- Stands between a robot's formed column cover and the bar that carries it, so the cover can be held with no screw visible from outside.
- The cover: ABS, 3 mm thick, painted outside. Its flat inner face has a drilled dimple on the boss's axis, 4 mm across, 0.6 mm deep at the rim and coned to 1.8 mm in the middle; the flat ends 8.8 mm to one side.
- The bar: aluminium, 5 mm thick, with a 5.5 mm hole on the same axis. Its near face is 35 mm from the cover's inner face. Tools reach it only from the far side.
- Load: a quarter of a 1 kg cover, and a visitor leaning with 200 N.
- The cover comes off for service now and then.
- 200 a year.

Nothing may pass through the cover, so the boss is cemented to it and screwed from behind. That decides the material: ABS on ABS takes solvent cement. It is printed solid.

The foot is 17 mm across, as wide as the flat allows with 0.3 mm to spare, and a 3.7 mm pip finds the dimple while the cement sets. The pip is 0.8 mm high. At the edge of its end the dimple is only 0.99 mm deep, so a 1 mm pip would keep the foot off the cover and spoil the cemented joint. At 0.8 mm there is 0.19 mm left, and still 0.1 mm with the pip against the dimple's side, 0.15 mm off centre. The shank is 15 mm across and the whole boss 35 mm long, without the pip; 200 N on it is about 1 MPa.

A 3.3 mm hole, 17 mm deep, takes a 4.2 × 19 mm tapping screw. After the bar, 14 mm of the screw is in plastic.

It prints standing on the screw end, with the pip on top. The foot's flare grows 1 mm over 2 mm of height, so it needs no support.

The model, in CadQuery:

```python
"""Front column boss."""

import cadquery as cq

LEAD_IN = 0.5
WALL = 3
COLUMN_D = 166
POST_PIP = (4, 0.6)
SPINE = (120, 80)
BAR_T = 5

PILOT = {2.2: 1.8, 2.9: 2.3, 4.2: 3.3}  # holes for thread-forming screws


def boss_outside(depth, foot):
    """An ABS boss. Its foot is solvent-cemented to the ABS wall whose outside lies at depth from the column's middle; its far end is held by a screw alone.
    z runs from the wall's inner face to the bar, which stands on a spine in the column's middle."""
    length = depth - WALL - SPINE[1] / 2 - BAR_T
    return [(foot / 2, 0), (foot / 2, 2), (15 / 2, foot - 13), (15 / 2, length - 0.4), (15 / 2 - 0.4, length)]


depth = COLUMN_D / 2
foot = 17

outside, pip = boss_outside(depth, foot), POST_PIP[0] - 0.3
length = outside[-1][1]
pilot = PILOT[4.2]

boss = (
    cq.Workplane("XZ")
    .polyline([
        (0, -0.8), (pip / 2 - 0.5, -0.8), (pip / 2, -0.8 + 0.5), (pip / 2, 0),  # the pip ends short of the dimple's cone
        *outside,
        (pilot / 2 + LEAD_IN, length), (pilot / 2, length - LEAD_IN), (pilot / 2, length - 17), (0, length - 17),
    ])
    .close()
    .revolve(360, (0, 0, 0), (0, 1, 0))
)

result = boss
```
